Please design the holder for an emergency stop button beside the mast of a driverless forklift. One goes on each side, so 80 a year.

It mounts on an upright steel plate with two M8 threads, 80 mm apart on a level line. Take the point midway between them as zero. The plate reaches from 70 mm on the fork side to 115 on the other, and from 150 below to 110 above. Its face is flat but for two bolt heads on the fork side, which begin 40 below, and a cable grommet 30 across, 90 to the other side and 50 above. On the fork side a tilt cylinder goes up and down with the forks, 68 from zero and 17 to 83 out from the plate.

The button needs a 22.5 mm hole in a panel 1 to 6 mm thick. Its body reaches 38 behind the panel, and the cable needs 25 more and a way out. The red head is 44 across. A person standing beside the truck must be able to hit it from above or from the side.

Bodywork ends 190 mm out from the plate, and the bracket must not pass it. Allow for a blow of 200 N straight onto the button. Indoors.

A hand comes from above or from the side, so the button sits on a face at 45°. One strip of 3.04 mm S355, 130 wide at the screws, makes the whole bracket: laser-cut, bent three times in one direction and powder coated.

From the screws it runs up the plate to 110 mm above them, goes 100 out, slopes down over the button's face and ends in a short upright lip 165 out. That is 25 inside the bodywork. The lip stiffens the free edge. The ends and the underside stay open for the button's body, nut and cable.

The blow is hardest on the top bend beside the plate. Its lever there is 117 mm, so 200 N makes 23 N m. On a section of 80 × 3.04 mm that is about 189 MPa, just over half of the steel's yield.

The two 9 mm screw holes lie 16 above the lower edge.

From 80 above the screws to the end of the lip, the strip is only 80 wide. At the full 130 its edge would be 65 from zero and clear the moving tilt cylinder by only 3 mm, and a finger round the edge would be caught. At 80 the gap is 28 mm: 25, the least for a finger, and 3 for the play of a carriage on rollers. Lower down the strip lies flat on the plate, which itself reaches 70.

The model, in CadQuery:

```python
"""Stop bracket. y points outward from the plate's face, and z is the height above the floor: the brief's zero is at (0, 0, 1290).
The x values in stop_bracket_x and stop_bracket_screws are the truck's own, in which that zero lies at -5."""

import math

import cadquery as cq

T3 = 3.04
CLEAR = {3: 3.4, 4: 4.5, 5: 5.5, 6: 6.6, 8: 9, 10: 11, 12: 13.5, 16: 17.5, 20: 22, 22: 22.5}  # clearance holes
stop_bracket_x, stop_bracket_top, stop_bracket_screws = (-70, 60), 1400, [(-45, 1290), (35, 1290)]
stop_neck = (80, 1370)  # the strip's width beside the tilt cylinder, and the height at which it begins; it runs on to the end of the lip
bend = 4  # inside radius

STOP_FACE = cq.Plane(origin=(0, 132.5, 1367.5), xDir=(1, 0, 0), normal=(0, 1, 1))

half, low = (stop_bracket_x[1] - stop_bracket_x[0]) / 2, stop_bracket_screws[0][1]
neck, shoulder = stop_neck[0] / 2, stop_neck[1]

# the bent strip, as (y, z) corners of its outer and inner sides
m = T3 * math.tan(math.radians(22.5))  # mitre at the 45 degree bends
outer = [(165, stop_bracket_top - 65), (100, stop_bracket_top), (0, stop_bracket_top)]
inner = [(165 - T3, stop_bracket_top - 65 - m), (100 - m, stop_bracket_top - T3), (T3, stop_bracket_top - T3)]
strip = (
    cq.Workplane("YZ")
    .polyline([(165, 1310), *outer, (0, low - 16), (T3, low - 16), *inner[::-1], (165 - T3, 1310)])
    .close()
    .extrude(neck, both=True)
)
for corners, radius in ((inner, bend), (outer, bend + T3)):
    for y, z in corners:
        strip = strip.edges("|X").edges(cq.selectors.NearestToPointSelector((0, y, z))).fillet(radius)

# the wide part, flat on the plate
wide = (
    cq.Workplane("XZ")
    .polyline([(-half, low - 16), (half, low - 16), (half, shoulder), (neck, shoulder), (neck, shoulder + 10),
               (-neck, shoulder + 10), (-neck, shoulder), (-half, shoulder)])
    .close()
    .extrude(-T3)
)
for x in (-neck, neck):
    wide = wide.edges("|Y").edges(cq.selectors.NearestToPointSelector((x, T3 / 2, shoulder))).fillet(5)

screw_holes = (
    cq.Workplane("XZ")
    .pushPoints([(x - sum(stop_bracket_x) / 2, z) for x, z in stop_bracket_screws])
    .circle(CLEAR[8] / 2)
    .extrude(10, both=True)
)
stop_hole = cq.Workplane(STOP_FACE).circle(CLEAR[22] / 2).extrude(10, both=True)

result = strip.union(wide).cut(screw_holes).cut(stop_hole)
```
